- Steers a survey drone in yaw, as the rear part of its fin.
- Datum: the hinge axis is upright at y = 1098, x = 0; y runs aft, z up.
- The fin's trailing edge runs from y = 1152 at z = 123 to y = 1138 at z = 320. Its closing post ends at y = 1090, and its skins run on to y = 1096.
- Below, a servo-driven foot stands on the axis from z = 121.6 to 132.6. It reaches 21 mm aft, and its sides lie about 1 mm inside the fin's surface. A 2.2 mm tapping screw enters it from starboard at y = 1114, z = 129.
- Above, a fixed 2 mm pin hangs down to z = 299. The fin cap's lower edge rises aft at 17° through y = 1038, z = 289. With one screw out, the cap lifts off and takes the pin with it; only then can the rudder rise off its foot.
- Travel ±25° at up to 400°/s; the servo can give 0.5 N·m.
- Airspeed up to 25 m/s; outdoors, light, removable. One per aircraft, 120 a year.

Air load at 25 m/s is only about 0.08 N·m, so the wall can be as thin as the process allows with care: 0.85 mm. Powder-printed PA12 makes this hollow, tapered shape in one piece, and the open bottom lets the powder out.

That same opening slides over the foot, so the foot's sides carry the servo's torque and the screw only retains. A small pad on the starboard side gives the screw's head a flat seat, with a 2.4 mm clearance hole.

The nose is round about the hinge axis and 0.45 mm smaller than half the fin's inside depth there, so the gap stays even as it turns. The shoulders behind the nose have their outer corners rounded to 0.85 mm. Left square, they would come within 0.1 mm of the edges of the fin's skins at the lower end at 25°, and printed nylon varies by some 0.3 mm. The rounding leaves about 0.4 mm there and keeps the full wall, since it is centred on the hollow's corner. At the top the nylon is left solid round a 2.2 mm hole for the pin. Behind that a second hollow saves mass. The upper edge follows the cap's 17° slope, with 1 mm between them.

CAD program (CadQuery, mm):

```python
"""Rudder. Screwed to its foot from the starboard side; it turns on a pin in the fin cap."""

import math
import cadquery as cq

SKIN = 1.0
THIN = 0.85
FIN = [(98, 928, 1156, 10), (111, 952, 1154, 9.5), (123, 974, 1152, 8.6), (141, 989, 1149, 7.8), (187, 1002, 1146, 7.2),
       (240, 1016, 1143, 6.6), (289, 1038, 1140, 5.8), (320, 1057, 1138, 4.9), (345, 1076, 1136, 3.5),
       (359, 1093, 1131, 1.8), (364, 1106, 1123, 0.5)]
CAP_Y, CAP_Z, CAP_RISE = 1038, 289, 17  # the fin cap's lower edge: a point on it, and its angle
RUDDER_Y = 1098
RUDDER_Z = 121.6
RUDDER_SCREW = (1114, 129)
FLAP_SHOULDER = 0.8
SHOULDER_R = THIN  # rounds the shoulders' outer corners about the hollow's, so the wall stays full
FLAP_PLAY = 0.45
HINGE_D = 2


def table(rows, s):
    """The columns of rows at s, on curves that pass through the rows and never overshoot them."""
    k = min(max(sum(r[0] <= s for r in rows) - 1, 0), len(rows) - 2)
    step = rows[k + 1][0] - rows[k][0]
    t = (s - rows[k][0]) / step

    def slope(j, i):
        near = rows[max(j - 1, 0):j + 2]
        sides = [(b[i] - a[i]) / (b[0] - a[0]) for a, b in zip(near, near[1:])]
        p, q = sides[0], sides[-1]
        return 2 * p * q / (p + q) if p * q > 0 else 0

    return [(1 + 2 * t) * (1 - t) ** 2 * rows[k][i] + t * t * (3 - 2 * t) * rows[k + 1][i]
            + t * (1 - t) * step * ((1 - t) * slope(k, i) - t * slope(k + 1, i)) for i in range(1, len(rows[0]))]


def steps(a, b, count):
    return [a + (b - a) * k / count for k in range(count + 1)]


def along_chord(u):
    return 1 - math.cos(math.pi * u / 2)


def thickness(c):
    """Four-digit aerofoil thickness at the share c of the chord, 1 at its greatest."""
    return 2.969 * math.sqrt(c) - 1.26 * c - 3.516 * c ** 2 + 2.843 * c ** 3 - 1.036 * c ** 4


def blade(rows, s, u):
    """Along the chord and across it, round the hollow of a symmetrical aerofoil: u is -1 at the trailing edge on the positive side, 0 at the nose and 1 at the trailing edge on the negative side."""
    nose, tail, half = table(rows, s)
    c = along_chord(u)
    return nose + c * (tail - nose), -math.copysign(half * thickness(c), u)


def fin(s, u):
    return blade(FIN, s, u)


def reach_at(surface, s, y):
    nose, tail = surface(s, 0)[0], surface(s, 1)[0]
    return 2 / math.pi * math.acos(1 - (y - nose) / (tail - nose))


def depth(surface, s, y):
    """The lower and the upper side of an aerofoil's hollow at y."""
    u = reach_at(surface, s, y)
    return surface(s, u)[1], surface(s, -u)[1]


def spline(points):
    return cq.Edge.makeSpline(points, parameters=list(range(len(points))))


def closed(*runs):
    """A wire of splines through each run of points, joined by straight lines."""
    edges = []
    for run, following in zip(runs, runs[1:] + runs[:1]):
        edges += [spline(run), cq.Edge.makeLine(run[-1], following[0])]
    return cq.Wire.assembleEdges(edges)


def upright(z, y, x):
    return cq.Vector(x, y, z)


def window(surface, s, y0, y1, inset):
    """The part of an aerofoil's hollow between y0 and y1, less a rim."""
    ys = steps(y0, y1, 8)
    return closed([upright(s, y, depth(surface, s, y)[1] - inset) for y in ys],
                  [upright(s, y, depth(surface, s, y)[0] + inset) for y in ys[::-1]])


def flap(surface, s, hinge_y, hinge_z, inset=0.0):
    """The section of a control surface: a round nose about the hinge, rounded shoulders, and the rest of the aerofoil. With inset: its hollow, with square corners."""
    low, high = depth(surface, s, hinge_y)
    r, y0 = min(hinge_z - low, high - hinge_z) - FLAP_PLAY - inset, hinge_y + FLAP_SHOULDER + inset
    ys = steps(y0 + (0 if inset else SHOULDER_R), surface(s, 1)[0] - (4.5 if inset else 0.01), 3)
    above = [upright(s, y, depth(surface, s, y)[1] + SKIN - inset) for y in ys]
    below = [upright(s, y, depth(surface, s, y)[0] - SKIN + inset) for y in ys[::-1]]
    neck = [upright(s, y, hinge_z + side * r) for y, side in ((y0, -1), (hinge_y, -1), (hinge_y, 1), (y0, 1))]
    ends, rounds = [below[-1], above[0]], []  # where the shoulders' faces end, below and above
    if not inset:
        for k, (side, skin) in enumerate(zip((-1, 1), depth(surface, s, ys[0]))):
            arc = [upright(s, ys[0] - SHOULDER_R * math.cos(a), skin + side * (SKIN - SHOULDER_R + SHOULDER_R * math.sin(a)))
                   for a in (0, math.pi / 4, math.pi / 2)]
            rounds.append(cq.Edge.makeThreePointArc(*arc))
            ends[k] = arc[0]
    lines = ((above[-1], below[0]), (ends[0], neck[0]), (neck[0], neck[1]), (neck[2], neck[3]), (neck[3], ends[1]))
    return cq.Wire.assembleEdges([spline(above), spline(below), *rounds, *(cq.Edge.makeLine(a, b) for a, b in lines),
                                  cq.Edge.makeThreePointArc(neck[1], upright(s, hinge_y - r, hinge_z), neck[2])])


def crosswise(x0, x1, y, z, d):
    return cq.Workplane("YZ", origin=(x0, y, z)).circle(d / 2).extrude(x1 - x0)


RISE = math.radians(CAP_RISE)
CAP_CUT = cq.Plane((0, CAP_Y, CAP_Z), (1, 0, 0), (0, -math.sin(RISE), math.cos(RISE)))


def above_cap(offset):
    """Everything above the cap's lower edge, moved by offset."""
    return cq.Workplane(CAP_CUT).workplane(offset=offset).rect(100, 400).extrude(100)


def fin_side(y, z):
    return depth(fin, z, y)[1] + SKIN


def cap_level(y):
    return CAP_Z + (y - CAP_Y) * math.tan(RISE)


RUDDER_TOP = cap_level(RUDDER_Y)

body = cq.Solid.makeLoft([flap(fin, z, RUDDER_Y, 0) for z in steps(RUDDER_Z, 324, 8)])
hollow = cq.Solid.makeLoft([flap(fin, z, RUDDER_Y, 0, THIN) for z in steps(RUDDER_Z - 1, RUDDER_TOP - 11, 8)])
head = cq.Solid.makeLoft([window(fin, z, RUDDER_Y + 6, fin(z, 1)[0] - 7, 0.1) for z in steps(RUDDER_TOP - 13, 320, 2)])
pin = cq.Workplane("XY", origin=(0, RUDDER_Y, RUDDER_TOP - 9)).circle((HINGE_D + 0.2) / 2).extrude(14)
side = fin_side(*RUDDER_SCREW)

result = (
    cq.Workplane(obj=body)
    .cut(above_cap(-0.9))
    .cut(cq.Workplane(obj=hollow))
    .cut(cq.Workplane(obj=head).cut(above_cap(-2.1)))
    .union(crosswise(0.4 - side, -0.4 - side, *RUDDER_SCREW, 5))
    .cut(crosswise(-20, 0, *RUDDER_SCREW, 2.4))
    .cut(pin)
)
```
